We need the piece that hangs the rear truck under a skate's heel plate. Take x toward the heel from a line 0.5 mm beyond the plate's inner end, and depth from the plate's underside.

- Four 4 mm rivets through the plate: x = 37 and 59, y = ±25.
- A sliding rail, 27.6 mm wide and 11 mm deep, runs along the centreline against the plate. At full length it reaches only to x = 42. Support its lower edges there with 0 to 0.2 mm of play, and guide its sides.
- The truck's pivot is centred at x = 48.2, depth 29.2, and slopes 14 degrees down toward the plate's inner end. It is an M5 screw through a sleeve 31.8 mm long, to be clamped endwise.
- A rubber cushion, 25 mm square, presses up against a face parallel to the pivot and 8.5 mm above it.
- The truck's two cheeks need a stop at 12 degrees of lean, when their corners reach that same face 10 mm off centre.

Up to 960 N comes through the truck. Outdoors; 200,000 a year.

One strip of 2.5 mm S355MC, folded in a progressive die, can offer all these faces with no welding. Except at the ears, its inside bend radius is 2 mm, 0.8 of the thickness, which this cold-forming grade allows.

A sloping web takes the cushion. Two ears 10 mm wide bend down from it, 32 mm apart inside, so the sleeve slips in with 0.2 mm to spare and the screw draws them on to it. Relief slots 2.5 mm wide free the ears' bends. Beside them the web remains, for the cheeks' corners to land on. The cheeks measure 31.2 mm over their outer faces, and with 2 mm bends on ears 14 mm wide they don't reach it: at about 11 degrees their top edges meet the bends, or at 7 when the truck lies against one ear, where the pivot's slope pushes it. So these two bends have 1 mm inside radius, 0.4 of the thickness, which the grade also allows, and the ears are no wider than 10 mm. At 12 degrees the cheeks' edges then stand at most 7.4 mm above the pivot where they pass the ears, and the bends begin at 7.5, so they clear wherever the truck lies. One such ear could alone take the 232 N that the slope sends along the pivot: 8.5 mm from the web, that bends it to 190 MPa, of the grade's 355.

Two walls rise from the web, 28.4 mm apart, which guides the rail with 0.4 mm a side. Their flanges turn outward under the plate and take the rivets.

On each wall a dimple, 1.5 mm high, stands at x = 34, still under the rail at full length. Its flank lies 0.15 mm below the rail's edge. The play allowed is small, so the dimple punches are set to a gauge bar. Paint keeps off rust.

The part in FreeCAD (millimetres):

```python
"""Bracket, in the truck's frame: the origin is the pivot's centre, x runs along the pivot toward the plate's inner end, and z points from the pivot to the web.

Walls, flanges and dimples are first drawn in the skate's frame: x from the brief's line but toward the toe, z up from the ground, with the plate's underside at 81.5.
"""

import math

import FreeCAD as App
import Part
from FreeCAD import Vector

DECK = 83
PLATE_T = 1.5
UNDER = DECK - PLATE_T
RIVET_HOLE = 4.2
T = 2.5
BEND_R = 2
EAR_BEND_R = 1  # clears the cheeks' top edges, so that their corners reach the web
RAIL_W = 27.6
RAIL_H = 11
RAIL_PLAY = 0.4
PILOT_D = 5  # pilot hole in the web
AXLE_X, RAKE, AXLE_DROP = 54, 14, 24
WEB_Z = 8.5
WALL_Y, EAR_X, EAR_W, RELIEF = RAIL_W / 2 + RAIL_PLAY, 16, 10, 2.5
BRACKET_X, BRACKET_KNEE_Z = (-70, -23), 67
BRACKET_RIVETS, FLANGE_EDGE = [(-59, 25), (-37, 25)], 6
DIMPLE_X, DIMPLE_D, DIMPLE_H, DIMPLE_PLAY = -34, 2.5, 1.5, 0.15  # their punches are set to a gauge bar, for 0 to 0.2 of play under the rail
PIVOT_HOLE = 5.3
WHEEL_D = 58
TRUCK = (
    App.Placement(Vector(-AXLE_X, 0, WHEEL_D / 2), App.Rotation(Vector(0, 1, 0), RAKE))
    * App.Placement(Vector(0, 0, AXLE_DROP), App.Rotation())
)  # the rear one


def bend(centre, i, j, length, r=BEND_R):
    """A right-angle bend of the sheet, drawn as a quarter ring about centre from i to j, and extruded by the vector length."""
    inner, outer, s = r, r + T, math.sqrt(0.5)
    ring = [
        Part.LineSegment(centre + i * inner, centre + i * outer),
        Part.Arc(centre + i * outer, centre + (i + j) * (s * outer), centre + j * outer),
        Part.LineSegment(centre + j * outer, centre + j * inner),
        Part.Arc(centre + j * inner, centre + (i + j) * (s * inner), centre + i * inner),
    ]
    return Part.Face(Part.Wire([curve.toShape() for curve in ring])).extrude(length)


flat, top, root = WALL_Y - BEND_R, UNDER - T - BEND_R, WALL_Y + T + BEND_R
web_x = EAR_X + T
rear, front = [TRUCK.multVec(Vector(x, 0, WEB_Z + T + BEND_R)) for x in (-web_x, web_x)]

# One wall with its flange, as it stands under the deck
outline = [
    (rear.x, rear.z),
    (front.x, front.z),
    (BRACKET_X[1], BRACKET_KNEE_Z),
    (BRACKET_X[1], top),
    (BRACKET_X[0], top),
]
wall = Part.Face(Part.makePolygon([Vector(x, WALL_Y, z) for x, z in outline + outline[:1]])).extrude(Vector(0, T, 0))
knee = Vector(BRACKET_X[1], WALL_Y + T / 2, BRACKET_KNEE_Z)
wall = wall.makeFillet(2, [min(wall.Edges, key=lambda e: e.CenterOfMass.distanceToPoint(knee))])
wall_bend = bend(
    Vector(BRACKET_X[0], root, top), Vector(0, -1, 0), Vector(0, 0, 1), Vector(BRACKET_X[1] - BRACKET_X[0], 0, 0)
)

(outer, y), (inner, _) = BRACKET_RIVETS
flange = Part.Face(Part.makePolygon([
    Vector(BRACKET_X[0], root, UNDER - T),
    Vector(BRACKET_X[1], root, UNDER - T),
    Vector(inner + FLANGE_EDGE, y + FLANGE_EDGE, UNDER - T),
    Vector(outer - FLANGE_EDGE, y + FLANGE_EDGE, UNDER - T),
    Vector(BRACKET_X[0], root, UNDER - T),
])).extrude(Vector(0, 0, T))
flange = flange.makeFillet(
    FLANGE_EDGE, [e for e in flange.Edges if e.BoundBox.YMin > y and e.BoundBox.ZLength > T / 2]
)
rivet_holes = [Part.makeCylinder(RIVET_HOLE / 2, T, Vector(hx, hy, UNDER - T)) for hx, hy in BRACKET_RIVETS]

# The rail's lower edges bear on the dimples' cones
DIMPLE_Z = UNDER - RAIL_H - DIMPLE_D / 2 - DIMPLE_H + RAIL_PLAY - DIMPLE_PLAY
dimple = Part.makeCone(
    DIMPLE_D / 2 + DIMPLE_H, DIMPLE_D / 2, DIMPLE_H, Vector(DIMPLE_X, WALL_Y, DIMPLE_Z), Vector(0, -1, 0)
)

side = (
    wall.fuse(wall_bend)
    .fuse(flange.cut(rivet_holes))
    .fuse(dimple)
    .cut(dimple.translated(Vector(0, T, 0)))
    .removeSplitter()
)

# The sloping web lies level in the truck's frame
side.Placement = TRUCK.inverse()
side = side.fuse(
    bend(Vector(-web_x, flat, WEB_Z + T + BEND_R), Vector(0, 1, 0), Vector(0, 0, -1), Vector(2 * web_x, 0, 0))
)
web = Part.makeBox(2 * web_x, 2 * flat, T, Vector(-web_x, -flat, WEB_Z))
body = web.fuse(side).fuse(side.mirror(Vector(0, 0, 0), Vector(0, 1, 0))).removeSplitter()

# Room for the ears, with reliefs at their bends, and the pilot hole
ear_root = EAR_X - EAR_BEND_R
room = [Part.makeCylinder(PILOT_D / 2, T, Vector(0, 0, WEB_Z))]
for i in (-1, 1):
    room.append(Part.makeBox(
        2 * T, EAR_W + 2 * RELIEF, T, Vector(i * (ear_root + T) - T, -EAR_W / 2 - RELIEF, WEB_Z)
    ))
    for j in (-1, 1):
        room.append(Part.makeCylinder(RELIEF / 2, T, Vector(i * ear_root, j * (EAR_W + RELIEF) / 2, WEB_Z)))
for tool in room:
    body = body.cut(tool)

# Two ears for the pivot screw
ear_sides = Part.makePolygon([
    Vector(EAR_X, EAR_W / 2, 0),
    Vector(EAR_X, EAR_W / 2, WEB_Z - EAR_BEND_R),
    Vector(EAR_X, -EAR_W / 2, WEB_Z - EAR_BEND_R),
    Vector(EAR_X, -EAR_W / 2, 0),
])
ear_end = Part.Arc(Vector(EAR_X, -EAR_W / 2, 0), Vector(EAR_X, 0, -EAR_W / 2), Vector(EAR_X, EAR_W / 2, 0))
ear = (
    Part.Face(Part.Wire(ear_sides.Edges + [ear_end.toShape()]))
    .extrude(Vector(T, 0, 0))
    .cut(Part.makeCylinder(PIVOT_HOLE / 2, T, Vector(EAR_X, 0, 0), Vector(1, 0, 0)))
    .fuse(bend(
        Vector(ear_root, EAR_W / 2, WEB_Z - EAR_BEND_R),
        Vector(1, 0, 0),
        Vector(0, 0, 1),
        Vector(0, -EAR_W, 0),
        EAR_BEND_R,
    ))
)

result = body.fuse(ear).fuse(ear.rotated(Vector(0, 0, 0), Vector(0, 0, 1), 180)).removeSplitter()
Part.show(result)
```
